Each half of a drone's inverted-V tail is a straight panel with a spar and ribs inside. Its lower, inward-facing surface is the subject here. It also has to give access to a servo.

In mm, from the flap's hinge axis at mid-panel, aft positive:
- Panel: 640 long, chord 280, nose at -215. Symmetrical section, 11.5 % thick.
- Flap: 560 long, trailing edge at 65.
- Horn: 4 thick, at mid-length, swings through this surface.
- Servo screws to be reached by key: at -119 and -71, within 15 of mid-length.
- A cover, 98 x 76, closes the access, with M3 screws 43 each side of mid-length at -93. They go into anchor nuts with a 16 mm round base, bonded to the inside of this surface.
- Air pressure up to 600 Pa; ribs no more than 145 apart.
- Sun, light rain, exhaust haze from the engine ahead.

Left and right panels need one each, so 200 a year. The shop has no laminating and no steel moulds.

Ribs and spar carry the tail, so this surface only has to hold its curve between ribs. Vacuum-formed 1 mm ABS is enough, and it needs only a simple open tool. The panel is split on its chord plane, which leaves a shallow shape that lifts straight off.

Left and right panels would normally need mirrored skins. Here the section is constant along the span, and every cut-out is symmetrical about mid-length, so one piece fits both sides and one tool serves all 200.

The flap's cut-out is 566 long, 3 mm clear at each end, and begins 6 mm ahead of the hinge. An 8 mm slot passes the horn. The servo opening is 68 x 66, from -126 to -60, so a key reaches both rows of screws, and the cover still laps its sides by 15 mm. Holes of 4 mm take the M3 screws. All edges are routed, then the skin is painted white.

The model, in build123d:

```python
"""Tail inner skin."""

from build123d import *

HALF_SEAM = 0.09
SIDES = (1, -1)  # left and right, or upper and lower
FOIL_STEPS = (0, 0.06, 0.13, 0.22, 0.33, 0.45, 0.57, 0.69, 0.8, 0.9, 1)
EDGE = 1.5
SKIN = 1
RUDDERVATOR = (8.5, 65, 280, 240)
COVE = 6
ROD = 85
ARM_SLOT = (8, 44)
SERVO_MID = -ROD - 10
SERVO_BAY = (68, 66)
SERVO_BAY_Y = SERVO_MID + 2
COVER_SCREW_X = 43
TAIL_CHORD = 280
TAIL_THICK = 0.115
TAIL_PANEL = 640


def rib_plane(x, y=0.0, z=0.0):
    return Plane((x, y, z), x_dir=(0, 1, 0), z_dir=(1, 0, 0))


def foil_point(chord, thick, camber, side, step, edge=EDGE):
    """A point of a four-digit aerofoil; step is the root of its share of the chord."""
    u = step * step
    half = 5 * thick * (0.2969 * step - 0.126 * u - 0.3516 * u ** 2 + 0.2843 * u ** 3 - 0.1036 * u ** 4)
    return Vector(u * (chord - edge), (4 * camber * u * (1 - u) + side * half) * chord + side * edge * u ** 3)


def foil_wire(upper, lower):
    """Two faces from nose to tail, closed by a round trailing edge."""
    faces = [Edge.make_spline(points, parameters=list(FOIL_STEPS)) for points in (upper, lower)]
    tail = (upper[-1] + lower[-1]) / 2 + Vector((upper[-1].Y - lower[-1].Y) / 2, 0)
    return Wire([*faces, Edge.make_three_point_arc(upper[-1], tail, lower[-1])])


def foil(chord, thick, camber=0.0, inset=0.0, edge=EDGE):
    """A closed aerofoil with its nose at the origin, so far inside the skin."""
    faces = []
    for side in SIDES:
        points = [Vector(inset, 0)]
        for step in FOIL_STEPS[1:-1]:
            point = foil_point(chord, thick, camber, side, step, edge)
            way = (foil_point(chord, thick, camber, side, step + 0.001, edge) - point).normalized()
            points.append(point + Vector(way.Y, -way.X) * side * inset)
        faces.append(points + [Vector(chord - edge, side * max(edge - inset, 0.3))])
    return foil_wire(*faces)


def tail_outline(inset=0.0):
    """The tail's aerofoil about the ruddervator's hinge."""
    return Pos(RUDDERVATOR[1] - TAIL_CHORD, 0) * foil(TAIL_CHORD, TAIL_THICK, 0, inset)


def tail_body(start, end, inset=0.0):
    return Solid.make_loft([rib_plane(x) * tail_outline(inset) for x in (start, end)], ruled=True)


def circles(diameter, points):
    with BuildSketch() as sketch:
        with Locations(*points):
            Circle(diameter / 2)
    return sketch.sketch


def window(x0, x1, y0, y1, radius=0.0):
    with BuildSketch() as sketch:
        with Locations(((x0 + x1) / 2, (y0 + y1) / 2)):
            Rectangle(abs(x1 - x0), abs(y1 - y0))
        if radius:
            fillet(sketch.vertices(), radius)
    return sketch.sketch


def opening(size, x=0.0, y=0.0, radius=0.0, play=0.0):
    return window(x - size[0] / 2 - play, x + size[0] / 2 + play, y - size[1] / 2 - play, y + size[1] / 2 + play, radius)


def prism(sketch, start, end, plane=Plane.XY):
    """A sketch laid on a plane and drawn out between two heights."""
    with BuildPart() as part:
        extrude(plane.offset(start) * sketch, end - start, dir=plane.z_dir)
    return part.part


def surface_cutout(surface, lower, beyond=0):
    """What is routed out of a skin for a control surface, its horn and its servo, about the hinge."""
    radius, chord, half, _ = surface
    with BuildSketch() as cut:
        add(window(-half - 3, half + 3 + beyond, -COVE, chord + 15, 3))
        if lower:
            add(window(-ARM_SLOT[0] / 2, ARM_SLOT[0] / 2, -radius - 2, 4, 3))
            add(opening(SERVO_BAY, 0, SERVO_BAY_Y, 4))
            add(circles(4, [(s * COVER_SCREW_X, SERVO_BAY_Y) for s in SIDES]))
    return cut.sketch


side = -1

with BuildPart() as skin:
    add(tail_body(-TAIL_PANEL / 2, TAIL_PANEL / 2))
    add(tail_body(-TAIL_PANEL / 2 - 10, TAIL_PANEL / 2 + 10, SKIN), mode=Mode.SUBTRACT)
    split(bisect_by=Plane.XY.offset(side * HALF_SEAM), keep=Keep.TOP if side > 0 else Keep.BOTTOM)
    add(prism(surface_cutout(RUDDERVATOR, side < 0), -30, 30), mode=Mode.SUBTRACT)

result = skin.part
```
